- One of two facing jaws that grip and pull the mandrel in a hand rivet gun. Two per tool, so 200,000 a year.
- Datum: the lower end of the case that they slide in, and its axis.
- Case: a cone of 10 degrees a side, 6.2 mm wide at 1.5 mm up and 10 mm wide at 12.3 mm, then straight.
- Pusher from above: two flat slopes that rise 20 degrees outward from a ridge, at 8.7 mm with the jaws shut.
- Nosepiece from below: a 90 degree cone with a tip up to 3.8 mm wide, which must enter between the shut jaws and part them.
- Mandrels: 1.5 to 2.8 mm thick. The jaws must close below 1.5 mm and open to 3.3 mm.
- Load on each: 2.35 kN along the mandrel and 8.4 kN across it.
- Grease and metal dust.

Both jaws can be the same loose half cone, so one mould makes them all. Metal injection moulding forms the teeth, the flat and the rear slope together. O1 tool steel is hardened through, and the back is then ground.

The bore is an arc for a 3.3 mm opening, set so that the jaws shut to 1.2 mm. The 45 degree mouth is then 4.2 mm wide and takes the 3.8 mm tip.

Nine teeth at a pitch of 0.75 mm have their steep faces upward, against the mandrel's pull. The last crest is 7.5 mm from the tip. The cone on the back is 7.7 mm long, so it reaches behind every tooth.

The back's axis is shifted 0.1 mm outward, so the jaw bears along its middle and its edges stay free. The price is contact along a line. A 20 degree slope at the rear matches the pusher and keeps the pair level.

The model, in CadQuery:

```python
"""Jaw; origin on the case's axis, level with the jaw's tip, which is 1.9 mm below the case's lower end when the jaws are shut."""

from math import radians, sin, tan
import cadquery as cq

HEAD_H = 6
NOSE_L = 39.5
FLOOR_Z = HEAD_H + NOSE_L
ARM, ARM_ANGLE, PIVOT_H = 13.5, 19, 22.5
ARM_RISE = ARM * sin(radians(ARM_ANGLE))
PIVOT_Z = FLOOR_Z + PIVOT_H
PIN_Z = PIVOT_Z + ARM_RISE
CASE_BORE = 10
CASE_PIN = 50.2
CASE_MOUTH = 6.2
MOUTH_L = 1.5
TAPER = 10
CASE_Z = PIN_Z - CASE_PIN
WEDGE = 0.5 / tan(radians(TAPER))  # along the taper, for each mm across it
JAW_L, JAW_TIP_D, JAW_D, JAW_GAP, JAW_SLOPE = 12, 4.8, 7.5, 0.04, 20
JAW_SHIFT = 0.1  # the back's cone is off centre, so that a jaw bears along its middle and its edges stay free
JAW_SHUT, JAW_OPEN = 1.2, 3.3  # across the teeth
TEETH, TOOTH_PITCH, TOOTH_H = 9, 0.75, 0.3  # they end with the back's cone, so that a jaw bears evenly on the case's taper
LEAD_IN = 1.5  # shut, the jaws' mouth is 4.2 across and takes the largest nosepiece's 3.8 tip
JAW_Z = CASE_Z + MOUTH_L - (CASE_MOUTH - JAW_TIP_D - 2 * JAW_SHIFT) * WEDGE
PUSHER_Z = JAW_Z + JAW_L - (JAW_D / 2 + JAW_SHIFT) * tan(radians(JAW_SLOPE))


def turned(profile):
    """A solid of revolution about Z through points (r, z)."""
    return cq.Workplane("XZ").polyline(profile).close().revolve(360, (0, 0, 0), (0, 1, 0))


def vee(z):
    """The roof of two flat slopes on which pusher and jaws meet, with its ridge down at z."""
    rise = CASE_BORE * tan(radians(JAW_SLOPE))
    return (
        cq.Workplane("YZ")
        .polyline([(0, z), (CASE_BORE, z + rise), (CASE_BORE, z + 30), (-CASE_BORE, z + 30), (-CASE_BORE, z + rise)])
        .close()
        .extrude(CASE_BORE, both=True)
    )


def jaw_outside():
    return [(0, 0), (JAW_TIP_D / 2, 0), (JAW_D / 2, (JAW_D - JAW_TIP_D) * WEDGE), (JAW_D / 2, JAW_L), (0, JAW_L)]


crest = JAW_OPEN / 2
teeth = [p for i in range(TEETH) for z in [LEAD_IN + i * TOOTH_PITCH] for p in ((crest, z), (crest + TOOTH_H, z + TOOTH_PITCH / 4))]
bite = turned([(0, 0), (crest + LEAD_IN, 0), *teeth, (crest + TOOTH_H, JAW_L), (0, JAW_L)])
other_half = cq.Workplane("XZ", origin=(0, JAW_GAP / 2, 0)).rect(2 * CASE_BORE, 3 * JAW_L).extrude(CASE_BORE)

jaw = (
    turned(jaw_outside())
    .translate((0, JAW_SHIFT, 0))
    .cut(other_half)
    .cut(bite.translate((0, (JAW_SHUT - JAW_OPEN) / 2, 0)))
    .cut(vee(PUSHER_Z - JAW_Z))
)

result = jaw
```
